We need 4,800 of these a year. Each ties a plastic cover to the plastic base below it, near a corner, and the joint must close from outside with nobody able to reach in.

Datum: x=0 on the inner face of the base's wall at screw height, outwards positive; y=0 at the screw; z from the table.

- Base wall: leans out 2° upwards. An M4 screw comes through it at z=44, square to the wall.
- Base ledge: level at z=56, flat from x=5 to 12.
- Cover roof: two bosses end at z=188, at x=-21 and -8, y=0, for 3.5 mm tapping screws.
- Cover wall: inner face at x=10.4 at the top, further out below.
- Chassis edge: x=-31.

Loads: someone lifts the 17 kg instrument by its cover, so two brackets may take 83 N each upwards. Someone leans on a corner: 100 N down.

Three faces in three directions, joined by one upright, make a folded sheet part. It is 1.5 mm galvanised steel, laser cut, with two bends.

The upright stands beside the screws at y=-12. Its top flange turns under the roof bosses. The upright is narrowest just above the lug, at 21 mm. The 83 N pull 12.75 mm to the side of its middle, so it sees 83 x 12.75 / 8 = 132 MPa, which mild steel still carries.

The lower lug is bent to the wall's 2° lean, so the screw pulls it flat. Its 5.4 mm hole takes a pressed-in M4 nut, since no one can hold a loose one.

A step in the upright stands on the ledge, which takes the downward load of someone leaning on the cover. About 4 mm of the 1.5 mm edge bears on the flat: 100 / 6 = 17 MPa on the plastic.

The part in build123d (millimetres):

```python
"""Cover bracket. It hangs from the cover's roof and stands on the base's ledge; its lug takes a screw through the base's side."""

from build123d import *

WALL = 3
RIM_Z = 53
BASE_DRAFT = 2
SIDE_SCREW_Z = 44
BRACKET_X, BRACKET_Y, BRACKET_Z, BRACKET_SCREWS = (-26, 9), -12, 188, [(-21, 0), (-8, 0)]
SHEET = 1.5
X, Y, Z = Vector(1, 0, 0), Vector(0, 1, 0), Vector(0, 0, 1)
CUT = Mode.SUBTRACT
DOWN = (Align.CENTER, Align.CENTER, Align.MAX)
FLIP = Rot(180, 0, 0)


def facing(way, x=0, y=0, z=0):
    """A place whose z points the given level way, and whose y points up."""
    return Plane((x, y, z), Z.cross(way), way).location


def spots(points, z=0, on=(Location(),), flip=False):
    """Places at points, at height z, in each of the frames."""
    return [frame * Pos(*tuple(p)[:2], z) * (FLIP if flip else Pos()) for frame in on for p in points]


def drill(d, depth, *places):
    with Locations(*places):
        Cylinder(d / 2, depth, align=DOWN, mode=CUT)


def flange(start, end, out, up, *legs, t=SHEET, r=SHEET):
    """Sheet that runs on from the edge start-end of a face whose normal is up: (bend angle, straight length) for each leg."""
    here, heading = Vector(0, -t / 2), 0
    with BuildPart() as part:
        with BuildSketch(Plane(start, out, out.cross(up))):
            for angle, length in legs:
                across = Y.rotate(Axis.Z, heading)
                centre = here + across * (r + t / 2) * (1 if angle > 0 else -1)
                sides = [[centre + (here + across * s - centre).rotate(Axis.Z, a) for a in (0, angle / 2, angle)] for s in (-t / 2, t / 2)]
                heading += angle
                run = X.rotate(Axis.Z, heading) * length
                with BuildLine():
                    for side in sides:
                        ThreePointArc(*side)
                    Line(sides[0][0], sides[1][0])
                    Polyline(sides[0][2], sides[0][2] + run, sides[1][2] + run, sides[1][2])
                make_face()
                here = (sides[0][2] + sides[1][2]) / 2 + run
        along = Vector(end) - Vector(start)
        extrude(amount=along.length, dir=along.normalized())
    return part.part


LUG = Pos(0, 0, SIDE_SCREW_Z) * Rot(0, BASE_DRAFT, 0) * facing(X)

(inner, outer), ledge, top = BRACKET_X, RIM_Z + WALL, BRACKET_Z - 2 * SHEET
low, high = ((LUG * Pos(BRACKET_Y, up, -2 * SHEET)).position for up in (-8, 8))
with BuildPart() as bracket:
    with BuildSketch(Plane.XZ.offset(-BRACKET_Y)):
        Polygon((inner, low.Z - 8), (inner / 2, low.Z - 8), (low.X, low.Z), (high.X, high.Z), (high.X - 2, high.Z), (high.X - 2, ledge), (outer, ledge), (outer, top), (inner, top), align=None)
    extrude(amount=SHEET)
    add(flange(low, high, Plane(LUG).z_dir, Y, (90, 18)))
    add(flange((inner, BRACKET_Y, top), (outer, BRACKET_Y, top), Z, Y, (90, 16)))
    drill(5.4, SHEET, LUG)
    drill(4, SHEET, *spots(BRACKET_SCREWS, BRACKET_Z))

result = bracket.part
```
